This plate is the floor of a quadcopter's body. Datum: its centre, x to the left, y aft.

- Four 25 mm square arm tubes lie on it along the diagonals. Vertical M4 bolts hold each at 77 and 116 mm from the centre. At full thrust the tube presses down with 570 N at the inner bolt.
- Beside each tube stand two 3 mm cheeks, 14 mm off its axis, with 12 mm tabs centred at 76.5 and 115 mm.
- M3 screws pass at (±15.25, ±15.25) and (±20, ±61).
- A 4 kg payload hangs on M4 screws from below at (±50, ±25).
- Two battery leads, 13 mm wide together, must be tied down at y = 57.
- A keel covers the underside to 28 mm either side of the centreline, with a 21 × 9 mm opening at (0, 57) for the tie. The electronics above need air.

No one should have to hold a nut. We build 400 a year.

A flat part with many holes, at 400 a year, is routed from sheet. I take 3 mm phenolic laminate.

All twelve M4 places are 5.4 mm holes for press nuts. The arm nuts go in from below and the payload nuts from above, so each screw pulls its nut against the plate.

The sixteen tab slots measure 12.2 × 3.2 mm, 0.2 more than the tabs. Their corners are relieved with a 1.1 mm radius, because a round cutter would leave material where the square tabs must sit.

The outline is 202 mm square over four lobes, which reach about 19 mm past the outer bolts. Between the lobes nothing is carried that far out, so the edge steps back to 66 mm front and rear and to 86 mm at the sides.

Two 30 × 10 mm slots at x = ±48 let air in beside the keel. Two small slots at x = ±8 take a cable tie just outside the leads.

The part in FreeCAD (millimetres):

```python
"""Lower plate."""

import math
import FreeCAD as App
import Part
from FreeCAD import Vector

ARMS = {"front left": -45, "rear left": 45, "rear right": 135, "front right": 225}
M3_CLEAR = 3.2
M4_PRESS_HOLE = 5.4
TUBE = 25
BOLT_U = (77, 116)
PLATE_T = 3
TAB_PLAY, RELIEF_R = 0.2, 1.1  # corner reliefs for a 2 mm cutter
FLANK_V = TUBE / 2 + PLATE_T / 2  # middle of the cheeks
WAIST_X, WAIST_Y, NOTCH_Y = 86, 51, 66
LOBE, LOBE_TIP, LOBE_SIDE, LOBE_FRONT, NOTCH_X = 101, 90, 60, 64, 35
BODY_POST = (20, 61)
STACK = 30.5  # the 30.5 mm M3 board pattern
SLOT_W = 3
VENT_X, VENT_L, VENT_W = 48, 30, 10  # cooling slots in the lower plate
PAYLOAD_PATTERN = (100, 50)  # four M4 nuts in the lower plate for a payload carrier
CHEEK_TABS = (76.5, 115)
CHEEK_TAB_L = 12
LEAD_D = 6.5
GRIP_Y = 57
GRIP_SLOT_L = 7


def on_arm(angle, u, v):
    c, s = math.cos(math.radians(angle)), math.sin(math.radians(angle))
    return (u * c - v * s, u * s + v * c)


def pair(x, y):
    return [(-x, y), (x, y)]


def square(x, y):
    return pair(x, -y) + pair(x, y)


STACK_HOLES = square(STACK / 2, STACK / 2)
BODY_POSTS = square(*BODY_POST)
BOLT_HOLES = [on_arm(a, u, 0) for a in ARMS.values() for u in BOLT_U]
PAYLOAD_HOLES = square(PAYLOAD_PATTERN[0] / 2, PAYLOAD_PATTERN[1] / 2)


def mirrored(half):
    """The corners (x, y, radius) of an outline that is symmetric about the y axis, from those of its half at +x."""
    return half + [(-x, y, r) for x, y, r in reversed(half)]


def joined(arcs):
    """The face inside a ring of arcs (start, middle, end) joined by straight lines."""
    edges = []
    for k, (start, middle, end) in enumerate(arcs):
        edges.append(Part.Arc(start, middle, end).toShape())
        edges.append(Part.LineSegment(end, arcs[(k + 1) % len(arcs)][0]).toShape())
    return Part.Face(Part.Wire(edges))


def outline(corners):
    """A polygon with rounded corners."""
    points = [Vector(x, y, 0) for x, y, r in corners]
    arcs = []
    for k, (x, y, r) in enumerate(corners):
        p = points[k]
        back = (points[k - 1] - p).normalize()
        ahead = (points[(k + 1) % len(points)] - p).normalize()
        half_angle = back.getAngle(ahead) / 2
        setback = r / math.tan(half_angle)
        middle = p + (back + ahead).normalize() * (r / math.sin(half_angle) - r)
        arcs.append((p + back * setback, middle, p + ahead * setback))
    return joined(arcs)


def tab_slot(length, width):
    """The slot for a tab of that size, with relieved corners."""
    x, y = (length + TAB_PLAY) / 2, (width + TAB_PLAY) / 2
    inset = (RELIEF_R - TAB_PLAY) * math.sqrt(0.5)  # from the sides to the centre of a relief
    reach = inset + math.sqrt(RELIEF_R**2 - inset**2)  # from the corner to the end of a relief
    bulge = RELIEF_R * math.sqrt(0.5) - inset
    arcs = []
    for sx, sy in ((1, 1), (-1, 1), (-1, -1), (1, -1)):
        arc = [
            Vector(sx * x, sy * (y - reach), 0),
            Vector(sx * (x + bulge), sy * (y + bulge), 0),
            Vector(sx * (x - reach), sy * y, 0),
        ]
        arcs.append(arc if sx == sy else arc[::-1])
    return joined(arcs)


def round_slot(length, width):
    """A slot along y with round ends, of that overall length."""
    r, y = width / 2, (length - width) / 2
    return joined([
        (Vector(r, y, 0), Vector(0, y + r, 0), Vector(-r, y, 0)),
        (Vector(-r, -y, 0), Vector(0, -y - r, 0), Vector(r, -y, 0)),
    ])


LOBES = [(NOTCH_X, -NOTCH_Y, 3), (LOBE_FRONT, -LOBE, 4), (LOBE_TIP, -LOBE, 10), (LOBE, -LOBE_TIP, 10), (LOBE, -LOBE_SIDE, 4), (WAIST_X, -WAIST_Y, 4)]
LOBES += [(x, -y, r) for x, y, r in reversed(LOBES)]
CHEEK_SLOTS = [
    App.Placement(Vector(*on_arm(a, u, side * FLANK_V), 0), App.Rotation(Vector(0, 0, 1), a))
    for a in ARMS.values() for u in CHEEK_TABS for side in (-1, 1)
]

up = Vector(0, 0, PLATE_T)
plate = outline(mirrored(LOBES)).extrude(up)

slot = tab_slot(CHEEK_TAB_L, PLATE_T).extrude(up)
cuts = [slot.transformed(place.toMatrix()) for place in CHEEK_SLOTS]

vent = round_slot(VENT_L, VENT_W).extrude(up)
cuts += [vent.translated(Vector(x, y, 0)) for x, y in pair(VENT_X, 0)]

grip_slot = round_slot(GRIP_SLOT_L, SLOT_W).extrude(up)
cuts += [grip_slot.translated(Vector(x, y, 0)) for x, y in pair(LEAD_D + SLOT_W / 2, GRIP_Y)]

for places, d in ((BOLT_HOLES + PAYLOAD_HOLES, M4_PRESS_HOLE), (BODY_POSTS + STACK_HOLES, M3_CLEAR)):
    cuts += [Part.makeCylinder(d / 2, PLATE_T, Vector(x, y, 0)) for x, y in places]

result = plate.cut(cuts)
Part.show(result)
```
